A small brushed motor needs a pinion on its shaft, 4,000 a year. Measure from the motor's front face. The shaft is 2 mm thick and ends at 9.5 mm; between 5.5 and 9 mm it has a knurl, 2.2 mm over its ridges.

The pinion drives an acetal crown gear of 24 teeth, module 0.5, at 3:1. That gear's axis crosses the shaft at 14.35 mm, and its teeth lie 5.8 to 7 mm from that axis. They stand 1.8 to 2.8 mm off the motor's axis.

The motor goes into the gearbox with the pinion already on, through a hole of 6.15 mm. It runs at 14,400 rpm under load and gives 2.5 mN m stalled. There is grease, and no room for a screw or key.

Three to one against 24 teeth means 8 teeth, with a pitch radius of only 2 mm. The trouble is the wall between tooth root and shaft. With standard teeth it would be 0.3 mm over the knurl, so the teeth are shifted outward by half a module. The root radius becomes 1.65 mm and the wall 0.55 mm. The tips measure 5.25 mm across and still pass the 6.15 mm hole.

The bore is 1.97 mm. The pinion is pressed on, and the knurl cuts its own splines, which hold the torque without a key. PA6 is tough enough to stretch over the ridges, and it runs well against acetal.

It is 5 mm long, from 4.5 mm to the shaft's end, so it covers the whole knurl as well as the crown gear's teeth at 7.35 to 8.55 mm. It is injection moulded, with a lead-in at the motor end.

The model, in CadQuery:

```python
"""Motor pinion. z = 0 is its motor end, 4.5 mm from the motor's front face, and z runs toward the shaft's end."""

from math import acos, cos, degrees, hypot, pi, radians, sin, tan
import cadquery as cq

MODULE, PRESSURE_ANGLE, BACKLASH, ROOT_R = 0.5, 20, 0.16, 0.15
MOTOR_TEETH = 8
TOOTH_FORM = {MOTOR_TEETH: (0.5, 0.75, 1.2)}
LEAD_IN = 0.3
MOTOR_PINION_L, MOTOR_PINION_BORE = 5, 1.97


def polar(r, angle):
    return r * cos(radians(angle)), r * sin(radians(angle))


def from_axis(point):
    return hypot(point.x, point.y)


def gear(teeth, length):
    """Involute teeth with filleted roots, one centred on +x."""
    alpha, pitch_r = radians(PRESSURE_ANGLE), MODULE * teeth / 2
    shift, addendum, dedendum = TOOTH_FORM[teeth]
    base_r, root_r, tip_r = pitch_r * cos(alpha), pitch_r + MODULE * (shift - dedendum), pitch_r + MODULE * (shift + addendum)
    thickness = MODULE * (pi / 2 + 2 * shift * tan(alpha)) - BACKLASH / 2

    def half_angle(r):
        roll = acos(min(base_r / r, 1))
        return degrees(thickness / (2 * pitch_r) + tan(alpha) - alpha - tan(roll) + roll)

    mid_r = (root_r + tip_r) / 2 + MODULE / 10
    step = 360 / teeth
    outline = cq.Workplane("XY").moveTo(*polar(root_r, -half_angle(root_r)))
    for k in range(teeth):
        at = k * step
        outline = (
            outline
            .threePointArc(polar(mid_r, at - half_angle(mid_r)), polar(tip_r, at - half_angle(tip_r)))
            .lineTo(*polar(tip_r, at + half_angle(tip_r)))
            .threePointArc(polar(mid_r, at + half_angle(mid_r)), polar(root_r, at + half_angle(root_r)))
        )
        if k < teeth - 1:
            outline = outline.lineTo(*polar(root_r, at + step - half_angle(root_r)))
    return (
        outline.close()
        .extrude(length)
        .edges("|Z")
        .filter(lambda e: from_axis(e.Center()) < pitch_r - MODULE / 2)
        .fillet(ROOT_R)
    )


pinion = (
    gear(MOTOR_TEETH, MOTOR_PINION_L)
    .faces("<Z")
    .workplane(origin=(0, 0, 0))
    .cskHole(MOTOR_PINION_BORE, MOTOR_PINION_BORE + 2 * LEAD_IN, 90)  # the shaft's knurl cuts its own splines
)

result = pinion
```
